Behind the lower part of an air conditioner's steel cover runs a compressor, in a bay open to damp outdoor air, while equipment that must stay cool stands just in front. The cover needs a lining there against heat and noise, for 2,000 units a year and temperatures from -40 to 55 °C. It has to go in with the cover, between case lips 416 mm apart, above a base lip that ends 25 mm over the case's underside and below a stiffening rail that starts at 204 mm; the nearest part behind that space, a valve's cap, stands 8.2 mm behind the cover's back.

Bare sheet would pass the compressor's warmth straight into the cabinet. A plain pad of closed-cell EPDM foam slows it, damps the panel, and doesn't soak up the bay's moisture.

I make it 5 mm thick, which leaves 3.2 mm to the valve's cap. With foam of about 0.04 W/mK it passes 0.071 m² x 0.04 / 0.005 = 0.57 W for each kelvin across it.

The pad is 410 x 173 mm. That is 3 mm less all round than the space between lips and rail, so it can be stuck on by hand without a jig and still clears the lips as the cover closes. The corners have 2 mm radii. It is die-cut from self-adhesive sheet and needs no holes, as no screw passes through this area.

The part in build123d (millimetres):

```python
"""Cover lining, drawn flat about its middle; z = 0 is the face that sticks to the cover.

BOTTOM, RAIL_TOP and COVER_LINING_Z are heights over the lower edge of the case's mounting angles, 20 mm below the case's underside.
"""

from build123d import *

CASE_W = 446
FLANGE = 20  # both legs of the mounting angles
SIDE = CASE_W / 2
BOTTOM = FLANGE
LIP, BASE_LIP = 15, 25
OPENING = SIDE - LIP
COVER_LINING = 5
RAIL_TOP = 238
RAIL_FOOT = 14
COVER_LINING_Z = (BOTTOM + BASE_LIP, RAIL_TOP - RAIL_FOOT)


def frame(outer, inner, thick, corner=2):
    """A flat frame of cut sheet on z = 0."""
    with BuildSketch(mode=Mode.PRIVATE) as outline:
        RectangleRounded(*outer, corner)
        if inner:
            RectangleRounded(*inner, corner, mode=Mode.SUBTRACT)
    extrude(outline.sketch, amount=thick)


with BuildPart() as lining:  # keeps the compressor's heat and noise out of the cabinet
    frame((2 * OPENING - 6, COVER_LINING_Z[1] - COVER_LINING_Z[0] - 6), None, COVER_LINING)

result = lining.part
```
